- Underside of a suction box that holds open cans by their mouths. Any mouth of 50 mm or more, anywhere in a 1,422 x 1,118 mm layer clear of the cup housings, must be sucked.
- The box's folded sides, 1,470 x 1,166 mm outside, are welded to it.
- Guard bars pass outside; their inner faces are 1,480 and 1,176 mm apart.
- Five ribs of 3 mm sheet stand on it at x = 0, ±272 and ±544 from the centre. Each has four tabs, 30 mm wide, at y = ±135 and ±405.
- Four cup housings, 50 mm across, pass through at (±648, ±513) and suck through their own bores.
- Soft foam, 8 mm thick, is glued underneath. The rims sink only 1 to 3.5 mm into it, so the face must be flat after welding.
- Cans are pressed on with about 1.5 kN.
- Yearly need: 200.

The smallest mouth sets the hole pattern. In staggered rows at 34 x 40 mm the largest circle that misses every hole centre is 46 mm across, so clear of the housings a 50 mm mouth always takes in a whole 3 mm hole. That makes 1,189 holes, small so that uncovered ones leak little. The ribs fall midway between columns, 17 mm from the nearest holes, and block none.

The plate is 5052, like the sheet it's welded to, and laser-cut with its holes and twenty tab slots. Welding can distort it by more than the foam takes up. It therefore starts 4 mm thick, and 1 mm is skimmed off the finished box, which leaves 3 mm and cuts the tab welds flush. The skim levels no more than that 1 mm, so a box whose face is further out is straightened first.

At 1,476 x 1,172 mm it stands 3 mm past the box's sides, a ledge for the weld, and still clears each guard bar by 2 mm.

CAD program (FreeCAD, mm):

```python
"""Suction plate."""

import math
import FreeCAD as App
import Part
from FreeCAD import Vector


def corners(x, y):
    return [(x, y), (-x, y), (-x, -y), (x, -y)]


WELD_GAP = 0.3
PICKUP_L = 1470
PICKUP_W = 1166
SHEET_T = 3
SUCTION_D, SUCTION_PITCH, SUCTION_ROWS = 3, (34, 40), (42, 29)  # staggered
RIB_X, RIB_TABS, TAB_W = [8 * SUCTION_PITCH[0] * k for k in range(-2, 3)], (-405, -135, 135, 405), 30
CUP_AT = (648, 513)
WELL_D = 50


def slab(length, width, radius):
    """The outline of a rounded rectangle about the origin."""
    arcs = []
    for k, (x, y) in enumerate(corners(length / 2 - radius, width / 2 - radius)):
        circle = Part.Circle(Vector(x, y, 0), Vector(0, 0, 1), radius)
        arcs.append(Part.ArcOfCircle(circle, k * math.pi / 2, (k + 1) * math.pi / 2))
    edges = []
    for arc, following in zip(arcs, arcs[1:] + arcs[:1]):
        edges.append(arc.toShape())
        edges.append(Part.LineSegment(arc.EndPoint, following.StartPoint).toShape())
    return Part.Wire(edges)


def holed(d, spots):
    """The outlines of round holes."""
    return [Part.Wire([Part.makeCircle(d / 2, Vector(x, y, 0))]) for x, y in spots]


def perforated(d):
    (nx, ny), (dx, dy) = SUCTION_ROWS, SUCTION_PITCH
    grid = [((i - (nx - 1) / 2) * dx, (j - (ny - 1 - i % 2) / 2) * dy) for i in range(nx) for j in range(ny - i % 2)]
    grid = [(x, y) for x, y in grid if math.dist((abs(x), abs(y)), CUP_AT) > WELL_D / 2 + 5]
    return holed(d, grid)


def suction_plate():
    blank = slab(PICKUP_L + 6, PICKUP_W + 6, 5)
    wells = holed(WELL_D + WELD_GAP, corners(*CUP_AT))
    slot = slab(SHEET_T + 0.4, TAB_W + 0.6, 0.3)
    slots = [slot.translated(Vector(x, y, 0)) for x in RIB_X for y in RIB_TABS]
    flat = Part.makeFace([blank] + wells + slots + perforated(SUCTION_D), "Part::FaceMakerBullseye")
    return flat.extrude(Vector(0, 0, SHEET_T))


result = suction_plate()
Part.show(result)
```
